A stiff frame behind the wearer carries two hip motors. This piece hangs its left side on a soft belt. Datum: the lower of its two rear screws.

- Frame end: two M3 screws, 20 mm apart, one above the other, into a flat bar that faces the body.
- Belt end: two 3 mm rivets through the belt, which curves there at 108 mm radius. One is 92 mm ahead, 20 mm toward the body and 17.5 mm up; the other is 99 mm ahead, 22 mm toward the body and 3 mm up.
- It carries up to 32 N up or down, from weight and motor reaction, without sagging.
- The waist must be free to move this end 15 mm inward and 12.5 mm outward without a hard push.
- It lies between layers of the belt, next to cloth and a hand's reach.
- 40 a year.

The two demands are opposite: stiff upright, soft sideways. A thin leaf on edge gives both. I laser it from 0.5 mm full-hard 301 strip, about 30 mm high over most of its length.

Upright, 32 N on some 95 mm is 3 N·m. The section modulus is 0.5 x 30²/6 = 75 mm³, so bending gives only 40 MPa. A thin leaf on edge tips sideways long before that breaks it: at about 33 N if its front end were free, and at nearly 60 N with a snug belt holding that end sideways. So it relies on the belt being snug. The rivets lie 20 mm to the side of the root, and 35 mm when the waist has moved them inward. That also twists the leaf: 32 N x 35 mm on the 33 mm high root gives up to about 400 MPa of shear. Sideways, 15 mm of movement takes roughly 4 N if the belt lets the front end turn, and 17 N if it holds it straight. That bends it with another 300 to 600 MPa, which needs spring steel. Bending and twist together come to some 900 MPa at worst, so the strip must be full hard, which yields at about 965 MPa. The margin is thin, and it holds for a single load only. The motor reaction swings the load at every step, so on a narrow waist the root may still crack from fatigue. One leaf must stand a million such swings, held 15 mm inward, before any is worn. Strip of 1 mm would be eight times as stiff.

The front is rolled to the belt's 108 mm curve, and a 20 mm bend brings the root flat onto the bar. Both ends taper. The taper alone would leave bare corners, of about 125° at the rear and 150° at the front, so all four are rounded to 3 mm. The edges are brushed round before painting, because they lie against cloth and fingers.

CAD program (CadQuery, mm):

```python
"""Left hanger.

The origin is midway between the hips, on their axis. x runs back, y to the wearer's right and z up the frame, which leans 16 degrees forward when worn.
The brief's datum, the lower rear screw, meets the bar's face at (61, -168.8, 88).
"""

import math
import cadquery as cq

CLEAR_WIDTH = 340
HINGE_A = 18  # the frame's side hinge, out from the side of the hip motor that faces the body
HINGE_Y = CLEAR_WIDTH / 2 + HINGE_A
LEG_T = 8
BELT_FRONT, BELT_REAR = (0, -45, 105), (54.5, -68, 82)  # centre and radius of its two curves, left half: 290 wide inside, and 260 to 315 in use
FACING_T = 1
DOUBLER_T = 2
HANGER_T = 0.5
HANGER_CORNER = 3  # rounds the corners of both ends
RIVETS = [(253.5, 105.5), (249.5, 91)]  # degrees on the front curve, height
RIVET_HOLE = 3.2
HANGER_START, HANGER_BEND, HANGER_ROOT, HANGER_END = 245, 20, 55, 67  # degrees on the front curve; its bend, and its flat end along x
HANGER_ROWS = [  # along it, lower edge, upper edge
    (0, 91, 104), (2, 87.5, 107.5), (8, 84.5, 111), (22, 77.5, 111), (38, 73.5, 105.5), (57, 74, 104), (82, 77, 109), (108, 81, 115), (115, 81.5, 114.5), (120, 85, 111),
]
HANGER_SLEEVE_L = 13.2
HANGER_BAR_T, LEAF_SCREWS = 2, [(61, 88), (61, 108)]


def polar(r, degrees, centre=(0, 0)):
    return (centre[0] + r * math.cos(math.radians(degrees)), centre[1] + r * math.sin(math.radians(degrees)))


def blend(rows, x):
    """The row at x, on curves that pass through the given rows and never overshoot them."""
    rates = [[(v - u) / (b[0] - a[0]) for u, v in zip(a, b)] for a, b in zip(rows, rows[1:])]
    slopes = [rates[0], *([2 * p * q / (p + q) if p * q > 0 else 0 for p, q in zip(a, b)] for a, b in zip(rates, rates[1:])), rates[-1]]
    k = min(max(sum(r[0] <= x for r in rows) - 1, 0), len(rows) - 2)
    h = rows[k + 1][0] - rows[k][0]
    t = (x - rows[k][0]) / h
    return [(1 + 2 * t) * (1 - t) ** 2 * a + t * (1 - t) ** 2 * h * p + t * t * (3 - 2 * t) * b + t * t * (t - 1) * h * q
            for a, b, p, q in zip(rows[k], rows[k + 1], slopes[k], slopes[k + 1])]


def steps(a, b, count):
    return [a + (b - a) * k / count for k in range(count + 1)]


def route(*pulleys):
    """The middle line of a strap that runs round pulleys (x, y, radius; + turns left, 0 is an end).
    Gives its stretches as (start, heading, length, radius); a straight has radius 0."""
    runs = []
    for a, b in zip(pulleys, pulleys[1:]):
        far = math.dist(a[:2], b[:2])
        heading = math.degrees(math.atan2(b[1] - a[1], b[0] - a[0]) - math.asin((b[2] - a[2]) / far))
        runs.append((polar(a[2], heading - 90, a), heading, math.sqrt(far ** 2 - (b[2] - a[2]) ** 2), 0))
    out = runs[:1]
    for (start, heading, length, _), after, pulley in zip(runs, runs[1:], pulleys[1:]):
        turn = (after[1] - heading) * math.copysign(1, pulley[2]) % 360
        out += [(polar(length, heading, start), heading, math.radians(turn) * abs(pulley[2]), pulley[2]), after]
    return out


def off(pulley, degrees, run):
    """A strap's end: run mm on from where it leaves the pulley (before it meets it, if negative)."""
    return (*polar(run, degrees + math.copysign(90, pulley[2]), polar(abs(pulley[2]), degrees, pulley)), 0)


def along(path, s, side=0):
    """Place and heading at s along a route, side mm to its left."""
    for k, (start, heading, length, radius) in enumerate(path):
        if s <= length or k == len(path) - 1:
            turned_to = heading + (math.degrees(s / radius) if radius else 0)
            at = polar(radius, turned_to - 90, polar(radius, heading + 90, start)) if radius else polar(s, heading, start)
            return polar(side, turned_to + 90, at), turned_to
        s -= length


def length_of(path):
    return sum(stretch[2] for stretch in path)


def ribbon(path, thick, z0, z1):
    """A strap of even width on a route."""
    stretches, s = [], 0
    for _, _, length, radius in path:
        stretches.append((s, s + length, radius))
        s += length
    there = [(a, b, radius, -thick / 2) for a, b, radius in stretches]
    back = [(b, a, radius, thick / 2) for a, b, radius in reversed(stretches)]

    def trace(outline, legs):
        for a, b, radius, side in legs:
            middle, end = along(path, (a + b) / 2, side)[0], along(path, b, side)[0]
            outline = outline.threePointArc(middle, end) if radius else outline.lineTo(*end)
        return outline

    outline = cq.Workplane("XY", origin=(0, 0, z0)).moveTo(*along(path, 0, -thick / 2)[0])
    outline = trace(outline, there).lineTo(*along(path, s, thick / 2)[0])
    return trace(outline, back).close().extrude(z1 - z0)


def shaped(path, thick, edges_at, count):
    """What a strap of changing width keeps: edges_at(s) gives its lower and upper edge."""
    sections = []
    for s in steps(-0.5, length_of(path) + 0.5, count):
        (a, _), (b, _), (z0, z1) = along(path, s, -thick), along(path, s, thick), edges_at(s)
        sections.append(cq.Wire.makePolygon([cq.Vector(*a, z0), cq.Vector(*b, z0), cq.Vector(*b, z1), cq.Vector(*a, z1)], close=True))
    return cq.Workplane(obj=cq.Solid.makeLoft(sections))


def belt_curves(out):
    """The belt's two curves, out mm outside the foam."""
    return [(x, y, r + out) for x, y, r in (BELT_FRONT, BELT_REAR)]


def rivets_at():
    """z points out of the belt, from the foam's outer face."""
    return [cq.Plane(origin=(*polar(BELT_FRONT[2], turn, BELT_FRONT), z), xDir=(0, 0, 1), normal=(*polar(1, turn), 0)) for turn, z in RIVETS]


HANGER_BAR_Y = HINGE_Y - LEG_T / 2 - HANGER_SLEEVE_L - HANGER_BAR_T  # its inner face, from the middle


def hanger_route():
    """From between the belt's layers back to the rear end of the flat bar."""
    front, root = belt_curves(FACING_T + DOUBLER_T + HANGER_T / 2)[0], HANGER_T / 2 - HANGER_BAR_Y
    return route(off(front, HANGER_START, -2), front, (HANGER_ROOT, root + HANGER_BEND, HANGER_BEND), (HANGER_END, root, 0))


def hanger_edges(s):
    return blend(HANGER_ROWS, s * HANGER_ROWS[-1][0] / length_of(hanger_route()))[1:]


def make_left_hanger():
    """A spring-steel leaf on edge: stiff up and down, where the weight and the drives' reaction act, and soft across, where it follows the waist."""
    hanger = (
        ribbon(hanger_route(), HANGER_T, 0, 200)
        .intersect(shaped(hanger_route(), HANGER_T + 1, hanger_edges, 120))
        .edges().filter(lambda edge: edge.Length() < 2 * HANGER_T)  # only the ends' corners are this short
        .fillet(HANGER_CORNER)
    )
    for plane in rivets_at():
        hanger = hanger.cut(cq.Workplane(plane).circle(RIVET_HOLE / 2).extrude(4, both=True))
    # The left hanger's screws, under their heads.
    eyes = (
        cq.Workplane("XZ", origin=(0, HANGER_T - HANGER_BAR_Y, 0))
        .pushPoints(LEAF_SCREWS)
        .circle(RIVET_HOLE / 2)
        .extrude(4, both=True)
    )
    return hanger.cut(eyes)


result = make_left_hanger()
```
